Two of these go on each cabinet filter fan, 120,000 a year, closing the front beside a fold-down louvre. Right side, as seen from inside the cabinet, described; left mirrored. Datum: centre of the front face, y up, z inward, mm.

- Louvre: edge is an arc of radius 620, x 83.4 at mid-height. Its bands, which the cover continues flush, end at y ±100.5 at z 0; the upper one runs on to y 101 at z 5.5, the lower one only to y -100.7 at z 2.
- Louvre pin: 2.8 diameter, y -97.5, z 2.5, ending at x 81.5. The cover must hold it against the housing.
- Housing: flange face at z 4, edge at x 98.5; tray wall inside at x 85.5. Ledges at y ±69 stand in to x 84.4, backs at z 15. Keys fill x 93.9 to 95.5, y ±75.7 to ±89.7, up to z 2.1.
- The open louvre pushes outward with about 83 N at x 79 to 82, y -70 to -77, z 2.

No tools to fit; removable for service. UL 94 V-0.

The 83 N push acts in the direction in which the cover would come off, so holding it decides the shape.

Two legs, 14 mm wide, reach behind the ledges with square barbs 0.8 mm deep, which a straight pull cannot cam out. Cross ribs beside each leg stiffen the 2 mm face against the push. A long rib bears on the tray wall, so the cover cannot tilt off its ledges. Four lengthwise ribs rest on the flange, and the outer two straddle the keys.

The pin lies in a 3.0 mm half-round seat that is open at the back, where the flange closes it. Nothing has to snap over the pin.

Seats and legs are repeated at both ends, so one moulding turned round serves left and right. It is injection moulded in ABS V0, with two slides for the barbs. A 4 mm notch in the skirt gives a tool a hold for removal, but only once the legs are off their ledges; prying before that jams the cover and can break the barbs. With the louvre open and the filter mat out, bend each leg a little over 0.8 mm toward the middle with pliers, and lift that end. The face has 37 shallow grooves.

CAD program (CadQuery, mm):

```python
"""Side cover."""

import math
import cadquery as cq

WALL, DRAFT, BLEND, PLAY = 2, 0.6, 0.6, 0.2
FACE, HALF, CORNER, SKIRT, SKIRT_Z = 100.5, 101, 4.3, 1.5, 5.5
SEAM, SEAM_R, SEAM_GAP = 83.4, 620, 0.4
GROOVES, GROOVE_PITCH = 37, 4.55
PRY_Y, PRY_W = 57.5, 4
RIB_XS, RIB_T = (87.2, 90.2, 93.2, 96.2), 1.2
WINDOW = 82.5
PIVOT_Y = -97.5
PIVOT_Z = 2.5
PIVOT_D = 2.8
PIVOT_END = 81.5
KEEPER_Z = 14
LEG_Y, LEG_W, LEG_BARB, LEG_RIBS, LEG_RIB_PITCH = 69, 14, 0.8, 4, 4
LEDGE = 84.4
LEDGE_Z = 15
FLANGE = 98.5
FLANGE_Z = 4
TRAY, TRAY_Z = 87.5, 33
ROOM = TRAY - WALL


def bar(outline, width, x=0):
    """A (y, z) outline drawn out to a width, centred on x."""
    return cq.Workplane("YZ", origin=(x - width / 2, 0, 0)).polyline(outline).close().extrude(width)


def block(w, h, z0, z1, x=0, y=0):
    """A block that is w x h at z0 and narrows toward z1."""
    plane = cq.Plane((x, y, z0), (1, 0, 0), (0, 0, z1 - z0))
    return cq.Workplane(plane).rect(w, h).extrude(abs(z1 - z0), taper=DRAFT)


def octagon(half, corner, z0, z1, draft):
    """A square plate with chamfered corners."""
    plane = cq.Plane((0, 0, z0), (1, 0, 0), (0, 0, z1 - z0))
    c = half - corner
    return (
        cq.Workplane(plane)
        .polyline([(half, -c), (half, c), (c, half), (-c, half), (-half, c), (-half, -c), (-c, -half), (c, -half)])
        .close()
        .extrude(abs(z1 - z0), taper=draft)
    )


def barrel(half):
    """The room inside the bowed seam, widening inward by its draft."""
    return (
        cq.Workplane()
        .cylinder(2 * TRAY_Z, SEAM_R)
        .rotate((0, 0, 0), (0, 0, 1), 90)
        .translate((-SEAM_R, 0, 0))
        .rotate((0, 0, 0), (0, 1, 0), DRAFT)
        .translate((half, 0, 0))
    )


def leg():
    """A tapered arm whose square barb lies behind a ledge, so that no pull cams it out."""
    crest, tip = LEDGE + LEG_BARB, LEDGE_Z + 3
    arm = bar([(WINDOW, WALL), (crest + 0.15, WALL), (crest + 0.1, SKIRT_Z), (LEDGE - 0.05, LEDGE_Z - 1),
               (LEDGE - 0.05, LEDGE_Z), (crest, LEDGE_Z), (crest, LEDGE_Z + 1), (LEDGE - 0.3, tip), (WINDOW + 0.15, tip)],
              LEG_W + 1)
    return arm.intersect(block(LEG_W, 10, WALL, tip, y=WINDOW))


def cover_hollow():
    """The room inside the skirt."""
    return octagon(HALF - SKIRT, CORNER - 0.9, SKIRT_Z, WALL, 5).faces("<Z").edges().fillet(BLEND)


def pivot_seat(y):
    """A half-round seat for a pivot of the louvre, which the flange closes."""
    return (
        cq.Workplane("YZ", origin=(PIVOT_END + PLAY, 0, 0))
        .center(y, PIVOT_Z + 1)
        .slot2D(2 + PIVOT_D + PLAY, PIVOT_D + PLAY, 90)
        .extrude(-10)
    )


def row(body, pitch, count):
    """Copies of a body in a row along y, centred on its own place."""
    return cq.Workplane().rarray(1, pitch, 1, count).eachpoint(lambda loc: body.val().moved(loc))


cover = octagon(HALF, CORNER, SKIRT_Z, 0, math.degrees(math.atan((HALF - FACE) / SKIRT_Z)))
cover = cover.cut(cover_hollow())
for s in (-1, 1):  # a seat and a leg at both ends, so that it serves either side
    cover = cover.union(block(12, 5.5, WALL, FLANGE_Z, PIVOT_END - 3, s * (PIVOT_Y + 0.4)))
    cover = cover.cut(pivot_seat(s * PIVOT_Y))
    cover = cover.union(leg().rotate((0, 0, 0), (0, 0, 1), -90).translate((0, s * LEG_Y, 0)))
    rib = block(RIB_XS[-1] - LEDGE, RIB_T, WALL, FLANGE_Z, (RIB_XS[-1] + LEDGE) / 2, s * LEG_Y)
    cover = cover.union(row(rib, LEG_RIB_PITCH, LEG_RIBS))  # cross ribs take the twist of the open louvre's push
    cover = cover.union(block(1.4, 54, WALL, FLANGE_Z, WINDOW + 1.4, s * (FLANGE - 29)))  # rib beside the place where the open louvre pushes
cover = cover.cut(barrel(SEAM + SEAM_GAP))
cover = cover.union(block(1.4, 110, WALL, KEEPER_Z, ROOM - 0.8))  # on the tray's wall, so that it can't tilt off
cover = cover.union(block(RIB_T, 2 * LEG_Y, WALL, SKIRT_Z, ROOM - 0.85))  # it runs on low to the legs
for x in RIB_XS:  # ribs on the flange
    cover = cover.union(block(RIB_T, 2 * FLANGE - 4, WALL, FLANGE_Z, x))
cover = cover.cut(block(PRY_W, PRY_W, SKIRT_Z, WALL, FACE, PRY_Y))
groove = bar([(-0.6, -0.1), (0.6, -0.1), (0, 0.3)], 40, TRAY)
cover = cover.cut(row(groove, GROOVE_PITCH, GROOVES))

result = cover
```
